A robot arm turns on a crossed roller bearing above a 5 mm deck. Between them goes a seat that holds the bearing's outer ring.

Datum: the deck's top face and the arm's vertical axis.
- The deck has a bored hole of 50.03 mm, which also sets the mesh of a gear pair below, and six M3 threads on a 57 mm circle.
- Bearing: 70 mm outside, 12 mm high, underside at 6 mm. Its outer ring has six screw holes on the same circle. The inner ring turns and measures 41 mm outside.
- A spindle of 36 mm turns in the middle and passes through the deck.
- A turning plate sweeps past at 22 mm.
- Load: 20 N m of tilting moment at the arm's peak torque.

The arm's play depends on this fit. One per machine, 40 machines a year.

Two fits matter: the bearing must be centred in the seat, and the seat in the deck. Both are round, so the piece is turned, from 6061 bar. The bearing sits in a bore of 70.02 mm, 10 mm deep. A 50 mm pilot, 3 mm long, enters the deck's hole and passes the centre on to the gears.

The floor is 6 mm thick under the outer ring. Inside 48 mm it drops by 1.5 mm, because the inner ring turns there and would rub. The middle is open to 40 mm, which leaves 2 mm round the spindle.

Six plain 3.4 mm holes let the bearing's own screws run through the floor into the deck, so one set of screws clamps everything. At 20 N m the most loaded one takes 4 x 20 / (6 x 0.057) = 234 N, little for an M3. The outside is 84 mm across and 16 mm high, 6 mm under the turning plate. Anodising finishes it.

The part in FreeCAD (millimetres):

```python
"""Bearing seat."""

import math

import FreeCAD as App
import Part
from FreeCAD import Vector

LEAD_IN = 0.5  # chamfer of seats and spigots
CLEAR = {2: 2.4, 2.5: 2.9, 3: 3.4, 4: 4.5, 5: 5.5, 6: 6.6, 8: 9}  # ISO 273
SEAT_D = 84
SEAT_H = 16
RING_OUT_CIRCLE = 57
RING_BOLTS = 6
SEAT_FLOOR = 6
SEAT_FIT = 70.02  # H7
SEAT_RELIEF = 48
SEAT_STEP = 1.5  # clear of the inner ring
SEAT_BORE = 40
SEAT_PILOT = 50
SEAT_PILOT_L = 3


def make_bearing_seat():
    # half the section, as (radius, z)
    section = [
        (SEAT_BORE / 2, -SEAT_PILOT_L),
        (SEAT_PILOT / 2 - LEAD_IN, -SEAT_PILOT_L),
        (SEAT_PILOT / 2, -SEAT_PILOT_L + LEAD_IN),
        (SEAT_PILOT / 2, 0),
        (SEAT_D / 2 - LEAD_IN, 0),
        (SEAT_D / 2, LEAD_IN),
        (SEAT_D / 2, SEAT_H - LEAD_IN),
        (SEAT_D / 2 - LEAD_IN, SEAT_H),
        (SEAT_FIT / 2 + LEAD_IN, SEAT_H),
        (SEAT_FIT / 2, SEAT_H - LEAD_IN),
        (SEAT_FIT / 2, SEAT_FLOOR),
        (SEAT_RELIEF / 2, SEAT_FLOOR),
        (SEAT_RELIEF / 2, SEAT_FLOOR - SEAT_STEP),
        (SEAT_BORE / 2, SEAT_FLOOR - SEAT_STEP),
    ]
    points = [Vector(r, 0, z) for r, z in section]
    profile = Part.Face(Part.makePolygon(points + points[:1]))
    seat = profile.revolve(Vector(0, 0, 0), Vector(0, 0, 1), 360)

    holes = []
    for i in range(RING_BOLTS):
        angle = 2 * math.pi * i / RING_BOLTS
        base = Vector(RING_OUT_CIRCLE / 2 * math.cos(angle), RING_OUT_CIRCLE / 2 * math.sin(angle), -SEAT_PILOT_L)
        holes.append(Part.makeCylinder(CLEAR[3] / 2, SEAT_PILOT_L + SEAT_H, base))
    return seat.cut(holes)


result = make_bearing_seat()
Part.show(result)
```
